- Job: hold the vertical rail of a small lift that presses a heater up under a sample plate.
- Datum: the bed's top face is z = 0, the rail's centre line y = 0.
- The rail is 42 mm wide and runs from z = 21 to 187. Its M4 screws sit at z = 44 and 164, y = ±11.5.
- The 60 mm wide carriage must be stopped when its top edge reaches z = 187.
- The bed has two 5.5 mm holes at y = ±20, 5 mm behind the rail's back face.
- The lift motor's body stands beside the foot, from y = -34 outward.
- A rack passes over at z = 208.
- The lift screw can push up with 470 N. The heater meets the plate 138 mm in front of the screw.
- Quantity: 150 a year. Dry, at room temperature.

A rail needs a straight, flat back and a square foot, so this is a piece of 6061-T6 flat bar, sawn, milled square at the foot to a length of 199 mm, drilled and tapped in a jig, and anodised. A saw cut only 0.1 mm out across the 10 mm foot would lean the rail's top by 1.9 mm.

The bar is 10 mm thick because two M5 threads enter its foot; they leave 2.5 mm of metal on each side. Its 65 mm width is off centre. On the motor's side it ends at y = -30, 4 mm short of the motor. On the other it reaches y = 35, which makes room for an M6 stop screw beside the rail's line. That screw's 10 mm head meets the carriage at z = 187.

At full push the bar bends under 470 × 138 = 65 N·m. At the lower rail screws 57 mm of width is left: 65,000 / (57 × 10² / 6) = 68 MPa, which is safe.

The foot is the weak point. With a lever of 5 mm, each M5 screw would see 65,000 / (2 × 5) = 6,500 N, about its preload. The motor's current must therefore be limited while pressing, and this joint tested.

The part in FreeCAD (millimetres):

```python
"""Module upright. Here the bed's top face is z = 54, so each height is 54 more than in the brief."""

import FreeCAD as App
import Part
from FreeCAD import Vector

PLATE = 8
WALL = 10
BASE_Z = 30
RAIL_HEIGHT = 16
CARRIAGE = 74
STOP_R = 5
MODULE_RAIL = 166
STOP_OFFSET = 26
COLUMN_X = (RAIL_HEIGHT, RAIL_HEIGHT + WALL)
STAGE_HALF = 35
CARRIER_Z = 185
LIFT_RANGE = (-35, 51)
FORK_Z = (CARRIER_Z - 34, CARRIER_Z + 6)
BED_Z = BASE_Z + RAIL_HEIGHT + PLATE
FORK_CARRIAGE_Z = FORK_Z[1] - 1 - CARRIAGE / 2
LIFT_RAIL_Z = FORK_CARRIAGE_Z + LIFT_RANGE[1] + (CARRIAGE - MODULE_RAIL) / 2
PITCH = {3: 0.5, 4: 0.7, 5: 0.8, 6: 1, 8: 1.25}  # metric coarse
RIGHT = (1, 0, 0)
DOWN = (0, 0, -1)


def grid(du, dv, at=(0, 0), nu=2, nv=2):
    return [(at[0] + du * (i - (nu - 1) / 2), at[1] + dv * (j - (nv - 1) / 2)) for i in range(nu if du else 1) for j in range(nv if dv else 1)]


def on(way, level, points):
    """Places on the face that looks along way; the points are the other two coordinates, in the order x, y, z."""
    k = [abs(v) for v in way].index(1)
    return [(Vector(*p[:k], level, *p[k:]), Vector(*way)) for p in points]


def rail_holes(length, wide=True, used=True):
    """A rail's holes about its middle; of this rail's four rows, the first and the last take screws."""
    pitch = 40 if wide else 60
    count = round(length / pitch)
    rows = [k for k in range(count) if not used or min(k, count - 1 - k) % 2 == 0]
    return [(pitch * (k - (count - 1) / 2), v) for k in rows for v in ((-11.5, 11.5) if wide else (0,))]


LIFT_STOP = [(STOP_OFFSET, LIFT_RAIL_Z + MODULE_RAIL / 2 + STOP_R)]
COLUMN_SCREWS = grid(0, 40, (sum(COLUMN_X) / 2, 0))


def brick(x0, x1, y0, y1, z0, z1):
    return Part.makeBox(x1 - x0, y1 - y0, z1 - z0, Vector(x0, y0, z0))


def holes(shape, spots, d, depth):
    return shape.cut([Part.makeCylinder(d / 2, depth, point, way * -1) for point, way in spots])


def tapped(shape, spots, size, depth):
    """Blind threads, drilled three pitches deeper."""
    shape = holes(shape, spots, size - PITCH[size], depth + 3 * PITCH[size])
    return holes(shape, spots, size, depth)


def upright(points, z):
    """The holes of a rail or carriage that runs up and down."""
    return [(v, z + u) for u, v in points]


p = brick(*COLUMN_X, -30, STAGE_HALF, BED_Z, LIFT_STOP[0][1] + 7)
p = holes(p, on(RIGHT, COLUMN_X[1], upright(rail_holes(MODULE_RAIL), LIFT_RAIL_Z)), 4, WALL)
p = holes(p, on(RIGHT, COLUMN_X[1], LIFT_STOP), 6, WALL)
p = tapped(p, on(DOWN, BED_Z, COLUMN_SCREWS), 5, 14)

result = p
Part.show(result)
```
